Design a gear wheel for the train of a small watch movement that is on show. The train stops and starts five times a second, so little mass is wanted.

- It must turn an 8-leaf steel pinion 7.5 times as fast as itself, at a centre distance of 2.805 mm. The pinion's module is 0.0825 mm, its leaves are 0.087 mm thick and 0.76 mm across the tips. The mesh must tolerate small errors in the centres.
- It is pressed onto its own arbor, over eight leaf stubs 0.53 mm across and 0.15 mm long, down to a shoulder.
- Torque is about 0.07 N·mm.
- Measured from that shoulder, another wheel ends 0.20 mm below and one begins 0.30 mm above.
- The pocket around it has a radius of 2.72 mm.
- The movement is indoors and unsealed. 20,000 wheels a year.

Sixty teeth on eight leaves give 7.5:1, and 0.0825 × 68/2 is the required 2.805 mm. The wheel is 5.16 mm across and clears its pocket by 0.14 mm.

The teeth are 0.13 mm thick. With the 0.087 mm leaves that leaves 0.043 mm of backlash in a pitch of 0.259 mm, for errors in the centres.

At 0.07 N·mm a tooth carries only about 0.03 N, so 0.15 mm of brass C260 is enough. That equals the length of the stubs and leaves 0.15 mm to the wheel above. Brass is soft enough for the steel stubs to bite into the 0.50 mm bore, which holds the wheel without a key.

Four windows save mass and let the eye through. They leave spokes 0.32 mm wide, a 1.6 mm hub, and a rim 0.28 mm deep under the teeth.

The wheel is blanked with its windows and a plain rim. The bore is shaved next, and the teeth are cut last, true to it.

CAD program (FreeCAD, mm):

```python
"""Third wheel."""

from math import cos, degrees, radians, sin, sqrt

import FreeCAD as App
import Part
from FreeCAD import Vector


def polar(r, angle):
    return Vector(r * cos(radians(angle)), r * sin(radians(angle)), 0)


THIRD_MESH = (0.0825, 60, 8)
WHEEL_TOOTH = (1.57, 1.25, 1.2, 2.2, 0.3)
THIN = 0.15
WHEEL_BORE = 0.5
SPOKES, SPOKE_W, WHEEL_HUB_D, WHEEL_RIM = 4, 0.32, 1.6, 0.38


def bulge(start, end, radius):
    """An arc that bulges to the right of the way from start to end."""
    chord = end - start
    sag = radius - sqrt(radius**2 - (chord.Length / 2) ** 2)
    side = Vector(chord.y, -chord.x, 0).normalize()
    return Part.Arc(start, (start + end) * 0.5 + side * sag, end).toShape()


def teeth(module, count, form):
    """Watch teeth: radial flanks under an ogive."""
    thick, addendum, dedendum, ogive, land = (module * size for size in form)
    r = module * count / 2
    half, tip = degrees(thick / 2 / r), degrees(land / 2 / r)
    edges = []
    for i in range(count):
        angle = 360 / count * i
        following = 360 / count * (i + 1)
        tip_start = polar(r + addendum, angle - tip)
        tip_end = polar(r + addendum, angle + tip)
        flank = polar(r, angle + half)
        edges.append(bulge(polar(r, angle - half), tip_start, ogive))
        edges.append(Part.makeLine(tip_start, tip_end))
        edges.append(bulge(tip_end, flank, ogive))
        edges += Part.makePolygon([
            flank,
            polar(r - dedendum, angle + half),
            polar(r - dedendum, following - half),
            polar(r, following - half),
        ]).Edges
    return Part.Face(Part.Wire(edges))


def crossings(r):
    """The windows between a wheel's spokes."""
    windows = Part.makeCylinder(r, THIN).cut(Part.makeCylinder(WHEEL_HUB_D / 2, THIN))
    for i in range(SPOKES):
        spoke = Part.makeBox(r, SPOKE_W, THIN, Vector(0, -SPOKE_W / 2, 0))
        spoke.rotate(Vector(0, 0, 0), Vector(0, 0, 1), 360 / SPOKES * i)
        windows = windows.cut(spoke)
    corners = [e for e in windows.Edges if abs(e.tangentAt(e.FirstParameter).z) > 0.99]
    return windows.makeFillet(THIN / 2, corners)


mesh = THIRD_MESH
bore = WHEEL_BORE

result = (
    teeth(*mesh[:2], WHEEL_TOOTH)
    .extrude(Vector(0, 0, THIN))
    .cut(crossings(mesh[0] * mesh[1] / 2 - WHEEL_RIM))
    .cut(Part.makeCylinder(bore / 2, THIN))
)
Part.show(result)
```
